This is the main lever of a counterweighted microscope stand. Datum: fulcrum axis and the arm's mid-plane.

- Fulcrum: two 40 × 68 × 15 bearings, outer faces 68 mm to the column side and 62 to the other. There a 128 mm sensor ring takes four M6 on a 112 circle.
- Foot, 420 below: same bearings, faces 50 out on the link side and 12 on the other, where the same ring and a brake sit inside the arm.
- Elbow, 860 above: two 25 × 47 × 12 bearings, faces at ±45, with a 58 mm wide lug between them.
- 10 mm stop pins at radius 46 allow 85° at the fulcrum and 95° at the foot.
- Inside: cables, and a 76 × 56 × 200 weight travelling 494 mm on a 36 × 26 rail.
- Two hand locks: M16 plunger at the foot, bolted block below the fulcrum.

Loads: 3.8 kN along the arm at the elbow; 120 kg at the foot, centred 190 mm to the link side, and there too up to 3.4 kN up the arm, in its mid-plane, from a rod that pulls on the link. 200 a year.

The weight, its rail and the cables must run inside, so the arm is a hollow box. At 200 a year I sand cast it in A356 round cores.

The box is 90 mm deep and tapers from 140 mm wide at the fulcrum to 106 at the elbow, with 6 mm walls. Near the fulcrum the foot load bends it by 1,180 × sin 45° × 0.42 ≈ 350 N m. Over about 95,000 mm³ that is 4 N/mm². The load's 190 mm offset also bends the box sideways by 1,180 × cos 45° × 0.19 ≈ 160 N m, which over about 70,000 mm³ adds 2 N/mm², and twists it by as much, which is 1 N/mm² in shear. The 3.4 kN thrust over about 2,500 mm² adds 1 N/mm². Some 7 N/mm² in all is still low, so casting and stiffness set the wall.

Round bosses of 152 mm carry the sensor ring and bearings. At the top the box opens into a fork with a 62 mm slot and 14 mm cheeks, 2 mm clear of the lug each side. The foot's barrel has a 132 mm room for the brake.

The cores leave through the fork, the barrel and two rear windows, which also let the cables in and out. Seats and curved stop slots are machined from both sides.

The model, in FreeCAD:

```python
"""Swing arm."""

import math
import FreeCAD as App
import Part
from FreeCAD import Vector


def polar(radius, angle, centre=(0, 0)):
    return centre[0] + radius * math.cos(math.radians(angle)), centre[1] + radius * math.sin(math.radians(angle))


def circle_of(count, diameter, first=0):
    return [polar(diameter / 2, first + 360 * k / count) for k in range(count)]


def grid(us, vs):
    return [(u, v) for u in us for v in vs]


SWING_UP, SWING_DOWN, LEAN = 860, 420, 38
SWING_RANGE = (-2, 83)
LIFT_RANGE = (-5, 90)
CLEAR = {3: 3.4, 4: 4.5, 5: 5.5, 6: 6.6, 8: 9, 10: 11}  # ISO 273 clearance holes
LEAD_IN = 0.5
CAST_DRAFT = 1.5
TIGHT = 0.02
MAIN_BEARING = (40, 68, 15)
PIVOT_BEARING = (25, 47, 12)
BIG_BRAKE = dict(d=128, length=40, bore=62, disc=96, disc_t=10, shaft=35, screw=6, holes=circle_of(4, 112, 45), key=(10, 8, 28), ways=(5, 3.3), nose=11, clip=(33, 1.6, 1.5, 41, 5))
STOP_PIN, STOP_RADIUS, STOP_DEPTH = 10, 46, 9
SWING = [(0, -SWING_DOWN, 60), (0, 0, 70), (0, SWING_UP, 53), (0, 0, 70)]
SWING_HALF, SWING_EDGE, SWING_WALL, FORK_HALF, FORK_DEPTH = 45, 15, 6, 31, 105
BOSS_D, BOSS_Y, BARREL_Y, BARREL_FLOOR, BARREL_ROOM = 152, (-62, 68), (-50, 80), 12, 132
HAND_LOCK = (-80, -112)
HAND_LOCK_SCREWS = grid((-19, 19), (-96,))
BARREL_LOCK = (28, -19)
HAND_HOLE = (0, -215)
HAND_HOLE_D = 44
TRIM_WEIGHT = (76, (-20, 36), 200)
TRIM_FIXING = [(30, 170), (6, 640), (30, 640)]
LOCK_PIN = 10
LOCK_THREAD = 16
WAYS = {"x": Vector(1, 0, 0), "y": Vector(0, 1, 0), "z": Vector(0, 0, 1)}


def level(axis, at):
    """The sketch plane square to an axis: (y, z) for x, (x, z) for y, (x, y) for z."""
    turn = {"x": App.Rotation(Vector(1, 1, 1), 120), "y": App.Rotation(Vector(1, 0, 0), 90), "z": App.Rotation()}[axis]
    return App.Placement(WAYS[axis] * at, turn)


def flat(point):
    return Vector(point[0], point[1], 0)


def arc(*points):
    return Part.Arc(*[flat(p) for p in points]).toShape()


def belt(circles, inset=0):
    """The face that a belt round these circles (u, v, radius) encloses, anticlockwise."""
    circles = [(u, v, r - inset) for u, v, r in circles]
    if len(circles) == 1:
        return Part.Face(Part.Wire(Part.Circle(flat(circles[0]), Vector(0, 0, 1), circles[0][2]).toShape()))
    normals = [math.degrees(math.atan2(b[1] - a[1], b[0] - a[0]) - math.acos((a[2] - b[2]) / math.dist(a[:2], b[:2]))) for a, b in zip(circles, circles[1:] + circles[:1])]
    edges = []
    for k, (u, v, r) in enumerate(circles):
        sweep = (normals[k] - normals[k - 1]) % 360
        ahead = circles[(k + 1) % len(circles)]
        edges.append(arc(*[polar(r, normals[k - 1] + sweep * f, (u, v)) for f in (0, 0.5, 1)]))
        edges.append(Part.LineSegment(flat(polar(r, normals[k], (u, v))), flat(polar(ahead[2], normals[k], ahead))).toShape())
    return Part.Face(Part.Wire(edges))


def corners(us, vs, radius):
    """The four corner circles of a rounded rectangle."""
    return [(us[0] + radius, vs[0] + radius, radius), (us[1] - radius, vs[0] + radius, radius), (us[1] - radius, vs[1] - radius, radius), (us[0] + radius, vs[1] - radius, radius)]


def about(size, middle=0):
    return middle - size / 2, middle + size / 2


def polygon(*points):
    return Part.Face(Part.makePolygon([flat(p) for p in points + points[:1]]))


def rect(us, vs, radius=0):
    return belt(corners(us, vs, radius)) if radius else polygon((us[0], vs[0]), (us[1], vs[0]), (us[1], vs[1]), (us[0], vs[1]))


def arc_slot(radius, first, last, pin):
    """A curved slot that lets a pin run from one angle to the other."""
    half, spare = pin / 2 + 0.5, math.degrees(0.47 / radius)
    first, last = first + spare, last - spare
    side = lambda r: arc(*[polar(r, a) for a in (first, (first + last) / 2, last)])
    end = lambda a, way: arc(polar(radius - half, a), polar(half, a + 90 * way, polar(radius, a)), polar(radius + half, a))
    return Part.Face(Part.Wire([side(radius - half), end(last, 1), side(radius + half), end(first, -1)]))


def pad(face, axis, start, end):
    return face.transformed(level(axis, start).toMatrix()).extrude(WAYS[axis] * (end - start))


def drafted(circles, axis, start, end, draft=CAST_DRAFT, inset=0, edge=0):
    """A solid that narrows from start to end, with its end's edge rounded."""
    lean = abs(end - start) * math.tan(math.radians(draft))
    near = belt(circles, inset).transformed(level(axis, start).toMatrix())
    far = belt(circles, inset + lean).transformed(level(axis, end).toMatrix())
    solid = Part.makeLoft([near.OuterWire, far.OuterWire], True, True)
    return solid.makeFillet(edge, rim(solid, axis, end)) if edge else solid


def rim(shape, axis, at):
    """The edges that lie at this level."""
    return [e for e in shape.Edges if all(abs(v.Point.dot(WAYS[axis]) - at) < 1e-4 for v in e.Vertexes)]


def holes(d, points, axis, start, end):
    return [Part.makeCylinder(d / 2, abs(end - start), level(axis, start).multVec(flat(p)), WAYS[axis] * (end - start)) for p in points]


def seat(d, point, axis, start, end):
    """A bearing seat or pilot bore with its lead-in."""
    lead_in = Part.makeCone(d / 2 + LEAD_IN, d / 2, LEAD_IN, level(axis, start).multVec(flat(point)), WAYS[axis] * (end - start))
    return holes(d, [point], axis, start, end) + [lead_in]


def bearing_seat(outer, point, axis, start, end):
    return seat(outer - TIGHT, point, axis, start, end)


def hole_at(place, d, depth, above=1):
    point, out = place
    return Part.makeCylinder(d / 2, depth + above, point - out * depth, out)


shifted = lambda points, u, v: [(u + a, v + b) for a, b in points]
FOOT_AT, ELBOW_AT = (0, -SWING_DOWN), (0, SWING_UP)
LOOM_WINDOWS, BRAKE_WAY = (-130, SWING_UP - FORK_DEPTH - 38), (-66, 0)


def both_ways(circles, half, inset=0, edge=0):
    return drafted(circles, "y", 0, -half, inset=inset, edge=edge).fuse(drafted(circles, "y", 0, half, inset=inset, edge=edge)).removeSplitter()


def swing_casting():
    part = both_ways(SWING, SWING_HALF, edge=SWING_EDGE)
    for centre, faces in (((0, 0), BOSS_Y), (FOOT_AT, BARREL_Y)):
        for y in faces:
            part = part.fuse(drafted([(*centre, BOSS_D / 2)], "y", 0, y)).removeSplitter()
    lock_pad = drafted(corners(about(60), (HAND_LOCK[1] - 2, -60), 8), "y", SWING_HALF - 2, SWING_HALF + 2)
    return part.fuse(lock_pad).removeSplitter()


def swing_core():
    """The room in the arm, the fork's slot, the looms' windows and the brake's room in the barrel."""
    part = both_ways(SWING, SWING_HALF - SWING_WALL, SWING_WALL, SWING_EDGE - SWING_WALL)
    part = part.cut(pad(rect(about(200), (SWING_UP - FORK_DEPTH - 4, SWING_UP + 80)), "y", -60, 60))
    part = part.cut(holes(BOSS_D - 12, [FOOT_AT], "y", -60, 60))
    part = part.fuse(holes(BOSS_D - 12, [FOOT_AT], "y", BARREL_Y[0] + 14, BARREL_FLOOR - 18)).removeSplitter()
    lock_web = rect((0, BOSS_D / 2), about(28)).rotated(Vector(0, 0, 0), Vector(0, 0, 1), BARREL_LOCK[0]).translated(flat(FOOT_AT))
    part = part.cut(pad(lock_web, "y", BARREL_Y[0], 0))
    part = part.cut(holes(88, [(0, 0), FOOT_AT], "y", -60, 60))
    part = part.cut(holes(20, BIG_BRAKE["holes"], "y", -60, -34))
    rooms = [
        pad(rect(about(124), (SWING_UP - FORK_DEPTH, SWING_UP + 60)), "y", -FORK_HALF, FORK_HALF),
        pad(rect(about(TRIM_WEIGHT[0] + 6), about(2 * FORK_HALF - 1), 4), "z", *about(20, SWING_UP - FORK_DEPTH)),
    ]
    for z in LOOM_WINDOWS:
        rooms.append(pad(rect(about(40), about(44, z), 12), "x", -40, -76))
    rooms += holes(BARREL_ROOM - 6, [FOOT_AT], "y", BARREL_FLOOR + 3, BARREL_Y[1] + 3)
    rooms.append(pad(rect(about(36), (50 - SWING_DOWN, 85 - SWING_DOWN)), "y", BARREL_FLOOR + 4, SWING_HALF - SWING_WALL - 3))
    for room in rooms:
        part = part.fuse(room).removeSplitter()
    return part


def radial(centre, angle, y, radius):
    """A place on a boss, and the way outward from its axis."""
    u, v = polar(1, angle)
    return Vector(centre[0] + radius * u, y, centre[1] + radius * v), Vector(u, 0, v)


BARREL_LOCK_PLACE = radial(FOOT_AT, *BARREL_LOCK, BOSS_D / 2)
BARREL_CAP_PLACES = [radial(FOOT_AT, a, BARREL_Y[1] - 4, BOSS_D / 2 - 1.9) for a in (170, 290)]

_, outer, width = MAIN_BEARING
part = swing_casting().cut(swing_core())

cuts = holes(BARREL_ROOM, [FOOT_AT], "y", BARREL_FLOOR, BARREL_Y[1])
for centre, (near, far) in (((0, 0), BOSS_Y), (FOOT_AT, (BARREL_Y[0], BARREL_FLOOR))):
    cuts += holes(outer - 8, [centre], "y", near, far)
    cuts += bearing_seat(outer, centre, "y", near, near + width)
    cuts += bearing_seat(outer, centre, "y", far, far - width)
cuts += holes(PIVOT_BEARING[1] - 6, [ELBOW_AT], "y", -SWING_HALF, SWING_HALF)
for way in (-1, 1):
    cuts += bearing_seat(PIVOT_BEARING[1], ELBOW_AT, "y", way * SWING_HALF, way * (SWING_HALF - PIVOT_BEARING[2]))
cuts += holes(6, BIG_BRAKE["holes"], "y", BOSS_Y[0], BOSS_Y[0] + 16)
cuts += holes(9, [BRAKE_WAY], "y", BOSS_Y[0], -8)
cuts.append(Part.makeCone(4.5, 0, 2.7, level("y", -8).multVec(flat(BRAKE_WAY)), WAYS["y"]))
cuts += holes(6, shifted(BIG_BRAKE["holes"], *FOOT_AT), "y", BARREL_FLOOR, BARREL_FLOOR - 16)
cuts.append(pad(arc_slot(STOP_RADIUS, SWING_RANGE[0] - LEAN, SWING_RANGE[1] - LEAN, STOP_PIN), "y", BOSS_Y[1], BOSS_Y[1] - STOP_DEPTH))
lift_slot = arc_slot(STOP_RADIUS, 180 + LIFT_RANGE[0] - LEAN, 180 + LIFT_RANGE[1] - LEAN, STOP_PIN).translated(flat(FOOT_AT))
cuts.append(pad(lift_slot, "y", BARREL_Y[0], BARREL_Y[0] + STOP_DEPTH))
cuts += holes(5, HAND_LOCK_SCREWS, "y", SWING_HALF + 2, SWING_HALF - SWING_WALL - 1)
cuts += holes(CLEAR[5], TRIM_FIXING, "y", SWING_HALF, SWING_HALF - SWING_WALL - 1)
cuts += holes(HAND_HOLE_D, [HAND_HOLE], "y", -SWING_HALF, SWING_WALL - SWING_HALF)
cuts.append(hole_at(BARREL_LOCK_PLACE, LOCK_THREAD, 24))
cuts.append(hole_at(BARREL_LOCK_PLACE, LOCK_PIN + 0.2, 48))
for place in BARREL_CAP_PLACES:
    cuts.append(hole_at(place, 4, 10))
for tool in cuts:
    part = part.cut(tool)

result = part.removeSplitter()
Part.show(result)
```
